Where a 6.9 mm PVC-jacketed data cable leaves its metal plug, something must carry the pull and ease the bend. Distances are from the plug's rear face, on the cable's axis.

- The plug's rear wall has a 10 mm hole. Its inner face is at most 2.3 mm in.
- Inside, there is free length to 5.1 mm and 17 mm of height, between flat walls 14.8 mm apart at mid height that close in by 2° each. The cable's shield band starts at 4.8 mm.
- The plug closes round the cable in two halves.
- Outside, two 6 mm screw grips run alongside, centred 9.9 mm across and 6.7 mm up or down, on a diagonal. Fingers must turn them.
- Keep within 30 mm behind the plug.
- Load: 90 N along the cable, which must not twist in the plug. Bends of 40 mm radius.
- Indoors, 0 to 40 °C; 200,000 a year.

Pull and bending both start at the jacket, so the boot is TPU moulded directly on it. The bond runs 29.8 mm and carries 90 / (π x 6.9 x 29.8) = 0.14 MPa.

A 10 mm neck fills the wall's hole. Behind the wall a flange, 14.4 x 13.4 mm and 2.45 mm thick, takes the pull. Its flat sides lie close to the plug's inner walls, so the cable cannot twist. The flange is too large for the hole, but the plug closes round it.

Outside, a collar 13 mm wide and 15 mm high covers the hole, and its rounded corners clear the grips by 0.9 mm. The body then tapers from 12.4 x 14 mm to a round of about 12 mm, which leaves nearly 3 mm beside each grip for fingers.

Three rows of slots, 1.1 mm wide, cut down to a 9 mm core so the rear part bends. Their bridges turn by 90° from row to row, so it gives in both directions. The boot ends 25 mm behind the plug.

The model, in FreeCAD:

```python
"""Boot."""

import math

import FreeCAD as App
import Part
from FreeCAD import Vector

CABLE_D = 6.9
BOOT_L, BOOT_W, BOOT_H, BOOT_R, BOOT_D, BOOT_END_D = 25, 12.4, 14, 4.5, 12, 11.6
COLLAR_L, COLLAR_H, ROOT_L, ROUND_FROM = 1.2, 15, 4, 12
FLEX_FROM, FLEX_PITCH, FLEX_ROWS, FLEX_W, FLEX_D, BRIDGE_W = 14.5, 3.5, 3, 1.1, 9, 1.6
BOOT_NECK_D, FLANGE_X, FLANGE_W, FLANGE_H = 10, (2.35, 4.8), 14.4, 13.4

X_AXIS = Vector(1, 0, 0)


def rounded_rect(x, w, h, r):
    corners = []
    for i, (sy, sz) in enumerate(((1, 1), (-1, 1), (-1, -1), (1, -1))):
        center = Vector(x, sy * (w / 2 - r), sz * (h / 2 - r))
        angles = [math.radians(90 * i + a) for a in (0, 45, 90)]
        corners.append(
            [center + Vector(0, r * math.cos(a), r * math.sin(a)) for a in angles]
        )
    edges = []
    for i, corner in enumerate(corners):
        edges.append(Part.Arc(*corner).toShape())
        edges.append(Part.makeLine(corner[2], corners((i + 1) % 4)[0])
                     if callable(corners) else
                     Part.makeLine(corner[2], corners[(i + 1) % 4][0]))
    return Part.Wire(edges)


sections = [
    rounded_rect(-x, w, h, r)
    for x, w, h, r in (
        (COLLAR_L, BOOT_W, BOOT_H, BOOT_R),
        (ROOT_L, BOOT_W, BOOT_H, BOOT_R),
        (ROUND_FROM, BOOT_D, BOOT_D, BOOT_D / 2 - 0.1),
        (BOOT_L, BOOT_END_D, BOOT_END_D, BOOT_END_D / 2 - 0.1),
    )
]
boot = Part.makeLoft(sections, True, True)

collar = Part.Face(
    rounded_rect(-COLLAR_L, BOOT_W + 0.6, COLLAR_H, BOOT_R - 1)
).extrude(X_AXIS * COLLAR_L)
boot = boot.fuse(collar)

# Rows of slots let it bend; their bridges stand upright and level in turn
for row in range(FLEX_ROWS):
    x = -FLEX_FROM - row * FLEX_PITCH
    start = Vector(x - FLEX_W / 2, 0, 0)
    bridge = Part.makeBox(
        2 * FLEX_W,
        BRIDGE_W,
        3 * BOOT_D,
        Vector(x - FLEX_W, -BRIDGE_W / 2, -1.5 * BOOT_D),
    )
    slots = (
        Part.makeCylinder(BOOT_D, FLEX_W, start, X_AXIS)
        .cut(Part.makeCylinder(FLEX_D / 2, FLEX_W, start, X_AXIS))
        .cut(bridge)
    )
    slots.rotate(Vector(0, 0, 0), X_AXIS, 90 * row)
    boot = boot.cut(slots)

# Neck and flange lock it in the rear wall, and the plug's flat inner walls keep the flange from turning
neck = Part.makeCylinder(BOOT_NECK_D / 2, FLANGE_X[0], Vector(0, 0, 0), X_AXIS)
flange = Part.Face(rounded_rect(FLANGE_X[0], FLANGE_W, FLANGE_H, 2)).extrude(
    X_AXIS * (FLANGE_X[1] - FLANGE_X[0])
)
bore = Part.makeCylinder(CABLE_D / 2, 2 * BOOT_L, Vector(-BOOT_L, 0, 0), X_AXIS)

result = boot.fuse(neck).fuse(flange).cut(bore)
Part.show(result)
```
